The air chamber that keeps our survey boat afloat needs a lid. It lies level at 158 mm above the ground, between two bulkheads whose facing sides are 274 and 520 mm ahead of the transom. Both bulkheads are 2 mm thick and have slots of 30.2 × 2.2 mm at 70 mm each side of the centreline.

The formed ABS hull closes the sides; its inner faces are about 470 mm apart aft and 480 mm forward, with some scatter. An upright tube of 194 mm outside diameter passes through at 396 mm.

The chamber must breathe through a push-in membrane vent for a 14 mm hole. A heading sensor with two M4 screws, 42 mm apart, sits on top, as far to port as it will go, away from the mains on the starboard side. Its screws enter blind nuts with 12 mm flanges, glued under the lid, so that no water gets past them. When the boat is flooded, up to 100 mm of water stands on the lid. 200 a year.

100 mm of water is 1 kPa. The widest free strip lies between tube and hull, about 140 mm, so the bending moment is 0.001 × 140² / 8 = 2.5 N mm per mm, or 3.7 MPa in a 2 mm sheet. Laser-cut ABS of that thickness is enough, and it bonds to the hull.

Two tabs at each end, 30 mm wide and 2 mm long, enter the bulkheads' slots and square the frame before any adhesive sets. The hole for the tube is 194.3 mm, which leaves a thin bond line and lets the tube locate the whole frame.

The hull's sides scatter, so the edge stands back 1 mm for adhesive. Four nibs on each side, 20 mm wide, keep that gap. The vent's hole is to port of the tube, at 480 mm from the transom. The sensor's holes lie 184 and 226 mm to port, close to the hull's side.

CAD program (build123d, mm):

```python
"""Sole. The lid of the air chamber, sealed to hull, bulkheads and well tube; a membrane vent lets the chamber breathe.

x runs forward from the transom, y to port from the centreline. The heights below, and the forms of hull and deck, count from the ground;
the finished lid is drawn with its underside at z = 0, which lies 158 mm above the ground."""

import functools
import math
from build123d import *

PORT, STARBOARD = 1, -1
SIDES = (PORT, STARBOARD)
GLUE = 0.15  # bond line of flat and cut faces
SEAM, NIB = 1, 20  # bond line against a shell's free face, filled with adhesive, and the nibs that keep it
WALL, HULL_WALL = 2.2, 3  # of the deck, drawn from 3 mm sheet, and of the hull, from 5 mm
LENGTH, BEAM = 1050, 550
FENDER_W = 12
SHEER_Z = 200  # top of the fender
CORNER_R = 12
SHEER = (0, 235, 720, 350, BEAM / 2 - FENDER_W, LENGTH - 2 * FENDER_W)
SHOULDER, SHOULDER_Z = (119, 219, 606, 412, 224, 937), 276
FOOT, FOOT_Z = (8, 214, 352, 900, 186, 852), -5  # the topsides, carried on down past the keel
RIM_Z = 193
KNUCKLE_Z = 178
LAP_DRAFT = 1
DECK_LINE = ((0, 233), (262, 270), (600, 274), (760, 270), (1040, 255))
DECK_BLEND, SHOULDER_R = 400, 4
KEEL_Z, KEEL_SLOPE = 20, 1.5  # the keel pad at the transom, and its fall toward the bow
BOTTOM = ((-20, 0, 116, 192, 63), (130, 0, 116, 192, 61), (280, 0, 116, 191, 60), (430, 0, 116, 189, 62), (580, 0, 106, 184, 70),
          (730, 2, 74, 164, 86), (880, 30, 36, 120, 113), (1030, 104, 16, 64, 148))
CHINE_R, TUNNEL_EDGE_R = 5.5, 5
TUNNEL_W, TUNNEL_DRAFT, TUNNEL_R, TUNNEL_RAMP = 107, 3, 4, ((190, 90), (340, 5))
PLINTH_X = 162
PAD_Z = 263
PAD_EDGE = 185
PAD_FLARE = 47
WELL_X, WELL_BORE, WELL_WALL = 396, 190, 2
GROMMET_HOLE = 14
BULKHEAD_T, AFT_BULKHEAD_X, FORE_BULKHEAD_X = 2, 272, 520
SOLE_Z, SOLE_TAB_Y, TAB, TAB_PLAY = 158, 70, 30, 0.2
SOLE_VENT = (480, 150)
SOLE_NIB_X = (300, 365, 430, 495)
CHEEK_NIB_X = (545, 620, 695)
BATTERY_X, BATTERY_Z, BATTERY_TILT, BATTERY = 579, 50, 35, (120, 135, 190)
TRAY_T = 2
TRAY_PLAY = 1
TRAY_HALF = BATTERY[0] / 2 + TRAY_PLAY
TRAY_W = BATTERY[1] + 6
TRAY_TABS = (40, 125)
CHEEK_T, CHEEK_TAB_Z = 3, 60
CHEEK_TOP, CHEEK_WINDOW = ((525, 130), (622, 70), (690, 162), (836, 162), (836, 110)), ((690, 45), (740, 125), (812, 125), (775, 55))
MAT_T = 2
FUSE_SHELF_X = 785
FUSE_SHELF_Z = 150
COMPASS_AT = (460, 205)
COMPASS_PITCH = 42
SHELF_T = 3
POD_Y = 148


def tan(degrees):
    return math.tan(math.radians(degrees))


def keel_z(x):
    return KEEL_Z - x * tan(KEEL_SLOPE)


BATTERY_AT = Location((BATTERY_X, 0, BATTERY_Z), (0, BATTERY_TILT, 0))
TRAY_AT = BATTERY_AT * Pos(-TRAY_PLAY, 0, -TRAY_T - MAT_T)


def plan(stern, quarter, centre, radius, half, bow, inset=0.0, corner=CORNER_R):
    """A plan outline: transom, straight sides, an arc to the square bow, rounded corners."""
    middle, start = Vector(centre, half - radius), Vector(stern, quarter)
    reach = start - middle
    touch = math.atan2(reach.Y, reach.X) - math.acos(radius / reach.length)
    end = math.acos((bow - centre) / radius)
    arc = [middle + Vector(math.cos(a), math.sin(a)) * radius for a in (touch, (touch + end) / 2, end)]
    with BuildSketch() as outline:
        with BuildLine():
            for side in SIDES:
                ThreePointArc(*[(p.X, side * p.Y) for p in arc])
                Line((stern, side * quarter), (arc[0].X, side * arc[0].Y))
            Line((stern, quarter), (stern, -quarter))
            Line((bow, arc[2].Y), (bow, -arc[2].Y))
        make_face()
        ends = outline.vertices().group_by(Axis.X)
        fillet(ends[0] + ends[-1], corner)
        if inset:
            offset(amount=-inset)
    return outline.sketch


def drawn_in(outline, wider, height, wall):
    """A plan outline moved in so far that the slopes from it to the wider one lie one wall deeper."""
    def step(run):
        return wall * math.hypot(1, run / height)

    def cheek(stern, quarter, centre, radius, half, bow):
        return (centre + half - radius) / math.sqrt(2) + radius

    stern, quarter, centre, radius, half, bow = outline
    aft, corner, _, _, side, nose = (step(a - b) for a, b in zip(outline, wider))
    back = (step(cheek(*outline) - cheek(*wider)) - side) * math.sqrt(2)
    return stern + aft, quarter - corner, centre - back, radius - side, half - side, bow - nose


def rounded(points, radii, inset=0.0):
    """A polygon with a radius at each corner, drawn in by inset."""
    with BuildSketch() as outline:
        with BuildLine():
            Polyline(*points, close=True)
        make_face()
        for point, radius in zip(points, radii if isinstance(radii, tuple) else [radii] * len(points)):
            fillet(outline.vertices().sort_by_distance(Vector(point))[0], radius)
        if inset:
            offset(amount=-inset)
    face = outline.sketch.face()
    return face if face.normal_at().Z > 0 else -face


def stack(*levels):
    """A ruled solid through (z, outline) levels."""
    return Solid.make_loft([outline.faces()[0].outer_wire().moved(Pos(0, 0, z)) for z, outline in levels], ruled=True)


@functools.cache
def deck_body(wall=0.0):
    """The deck without its seats; with wall, the room under it. The knuckle drops 0.36 wall so that the slopes are one wall thick too."""
    drop, inner = 40, drawn_in(SHOULDER, SHEER, SHOULDER_Z - SHEER_Z, wall)
    with BuildPart() as body:
        add(stack((SHEER_Z - drop - wall, plan(*SHEER, inset=wall - drop * tan(LAP_DRAFT))),
                  (SHEER_Z - 0.36 * wall, plan(*SHEER, inset=wall)), (SHOULDER_Z, plan(*inner, corner=CORNER_R - wall))))
        with BuildPart(mode=Mode.SUBTRACT):
            with BuildSketch(Plane.XZ):
                with BuildLine():
                    line = [(x, z - wall) for x, z in DECK_LINE]
                    FilletPolyline(*line, radius=DECK_BLEND)
                    Polyline(line[-1], (line[-1][0], 300), (0, 300), line[0])
                make_face()
            extrude(amount=BEAM, both=True)
            with BuildSketch(Plane.YZ):
                edge, level = PAD_EDGE + wall * tan(45 - PAD_FLARE / 2), PAD_Z - wall
                Polygon((edge, level), (edge - 40 * tan(PAD_FLARE), level - 40), (BEAM, level - 40), (BEAM, level), align=None)
                mirror(about=Plane.YZ)
            extrude(amount=DECK_LINE[1][0], mode=Mode.SUBTRACT)
        top = body.faces().filter_by(lambda f: f.bounding_box().min.Z > SHEER_Z + 10)
        shoulder = [e for e in top.edges() if sum(e in f.edges() for f in top) == 1]
        fillet([e for e in shoulder if e.center().X > PLINTH_X or e.bounding_box().min.Z > level - 0.1], SHOULDER_R - wall)
    return body.part.solid()


@functools.cache
def hull_form(wall=0.0):
    """The lower hull as its tool shapes it; with wall, its inner face. The factors on wall keep the sloping faces one wall thick."""
    lap = WALL + SEAM + wall - (SHEER_Z - RIM_Z) * tan(LAP_DRAFT)
    tighter = max(wall - 1, 0)  # the thick sheet's inside corners are 1 mm rounder than concentric
    rim = [(z, plan(*SHEER, inset=lap + (RIM_Z - z) * tan(LAP_DRAFT))) for z in (KNUCKLE_Z + 0.42 * wall, RIM_Z + 12 + wall)]
    with BuildPart() as form:
        add(stack((FOOT_Z, plan(*drawn_in(FOOT, SHEER, KNUCKLE_Z - FOOT_Z, 1.05 * wall), corner=CORNER_R - wall)), *rim))
        sections = []
        for x, rise, pad, flat, chine in BOTTOM:
            half = [(pad, keel_z(x) + rise), (flat, chine), (BEAM, chine)]
            with BuildSketch(Plane.YZ.offset(x), mode=Mode.PRIVATE) as water:
                with BuildLine():
                    FilletPolyline(*[(-y, z) for y, z in half[::-1]], *half, radius=15)
                    Polyline((BEAM, chine), (BEAM, -40), (-BEAM, -40), (-BEAM, chine))
                make_face()
                if wall:
                    offset(amount=wall * math.hypot(1, rise / 150, x / 3200), kind=Kind.INTERSECTION)
            sections.append(water.sketch.face().outer_wire())
        add(Solid.make_loft(sections), mode=Mode.SUBTRACT)
        under = form.faces().filter_by(lambda f: f.bounding_box().max.Z < KNUCKLE_Z - 10)
        fillet([e for e in under.edges() if sum(e in f.edges() for f in under) == 1], CHINE_R - tighter)
        (x0, roof), (x1, end) = TUNNEL_RAMP
        with BuildPart(mode=Mode.PRIVATE) as tunnel:
            with BuildSketch(Plane.XZ):
                with BuildLine():
                    FilletPolyline((-30, roof + wall), (x0 + wall / 4, roof + wall), (x1 + 2 * wall, end), radius=60 + wall)
                    Polyline((x1 + 2 * wall, end), (-30, end), (-30, roof + wall))
                make_face()
            extrude(amount=BEAM, both=True)
            with BuildSketch(Plane.YZ.offset(-40)):
                narrow, wide = (TUNNEL_W / 2 + wall + (roof - z) * tan(TUNNEL_DRAFT) for z in (roof + 10, 0))
                Polygon((-wide, 0), (wide, 0), (narrow, roof + 10), (-narrow, roof + 10), align=None)
            extrude(amount=LENGTH, mode=Mode.INTERSECT)
            fillet(tunnel.edges().filter_by(lambda e: e.center().Z > end + 1 and e.center().X > 0 and abs(e.center().Y) > 1), TUNNEL_R + 0.75 * wall)
        with Locations(*[(0, side * POD_Y, 0) for side in SIDES]):
            add(tunnel.part, mode=Mode.SUBTRACT)
        fillet(form.edges(Select.NEW), TUNNEL_EDGE_R - tighter)
    return form.part


SOCKET_R = WELL_BORE / 2 + WELL_WALL + GLUE


def room_in(frame, gap, deck=False):
    """The room in the shells, less a bond line, on the plane of a frame; with deck, on a plane athwart and up to the deck."""
    pieces = [(hull_form(HULL_WALL + gap), -BEAM, RIM_Z + SEAM if deck else BEAM)]
    if deck:
        pieces.append((deck_body(WALL + gap), RIM_Z + SEAM, BEAM))
    with BuildSketch() as room:
        for shell, low, high in pieces:
            window = Face.make_rect(4 * LENGTH, high - low).moved(Pos(0, (low + high) / 2))
            add(window.intersect(shell.moved(frame.inverse())).faces())
    return room.sketch


def bedded(frame, upright, level=(), deck=False):
    """That room less the seam, with nibs that stand on the shells where these upright and level lines cross its edge."""
    full, drawn_back = room_in(frame, GLUE, deck), room_in(frame, SEAM, deck)
    with BuildSketch() as outline:
        for at, size in [*[((x, 0), (NIB, 2 * BEAM)) for x in upright], *[((0, y), (2 * BEAM, NIB)) for y in level]]:
            with Locations(at):
                Rectangle(*size)
        add(full, mode=Mode.INTERSECT)
        add(drawn_back)
    return outline.sketch


def make_cheek():
    """A side of the battery's cradle, ahead of the fore bulkhead; it is no part of the sole, whose shape does not depend on it."""
    outline, aft = bedded(Plane.XZ.offset(TRAY_W / 2 + CHEEK_T).location, CHEEK_NIB_X), FORE_BULKHEAD_X + BULKHEAD_T
    with BuildPart() as cheek:
        with BuildSketch():
            Polygon((aft, -10), (CHEEK_TOP[-1][0] - 70, -10), *CHEEK_TOP[::-1], (aft, CHEEK_TOP[0][1]), align=None)
            add(outline, mode=Mode.INTERSECT)
            add(rounded(CHEEK_WINDOW, 10), mode=Mode.SUBTRACT)
            with Locations((aft, CHEEK_TAB_Z)):
                Rectangle(2 * BULKHEAD_T, TAB)
            with Locations((FUSE_SHELF_X, FUSE_SHELF_Z - SHELF_T / 2)):
                Rectangle(2 * TAB + TAB_PLAY, SHELF_T + TAB_PLAY, mode=Mode.SUBTRACT)
            with Locations(Pos(TRAY_AT.position.X, TRAY_AT.position.Z) * Rot(0, 0, -BATTERY_TILT)):
                with Locations((0, TRAY_T / 2)):
                    Rectangle(TAB + TAB_PLAY, TRAY_T + TAB_PLAY, mode=Mode.SUBTRACT)
                with Locations(*[(TRAY_HALF + TRAY_T / 2, z) for z in TRAY_TABS]):
                    Rectangle(TRAY_T + TAB_PLAY, TAB + TAB_PLAY, mode=Mode.SUBTRACT)
        extrude(amount=CHEEK_T)
    return cheek.part


cheek = make_cheek()

outline, aft = bedded(Pos(0, 0, SOLE_Z + BULKHEAD_T / 4), SOLE_NIB_X), AFT_BULKHEAD_X + BULKHEAD_T
with BuildPart() as sole:
    with BuildSketch():
        add(outline)
        with Locations(((aft + FORE_BULKHEAD_X) / 2, 0)):
            Rectangle(FORE_BULKHEAD_X - aft, BEAM, mode=Mode.INTERSECT)
            with GridLocations(1, 2 * SOLE_TAB_Y, 1, 2):
                Rectangle(FORE_BULKHEAD_X - aft + 2 * BULKHEAD_T, TAB)
        with Locations((WELL_X, 0)):
            Circle(SOCKET_R, mode=Mode.SUBTRACT)
        with Locations(SOLE_VENT):
            Circle(GROMMET_HOLE / 2, mode=Mode.SUBTRACT)
        with Locations(COMPASS_AT):
            with GridLocations(1, COMPASS_PITCH, 1, 2):
                Circle(4.5 / 2, mode=Mode.SUBTRACT)
    extrude(amount=BULKHEAD_T)

result = sole.part
```
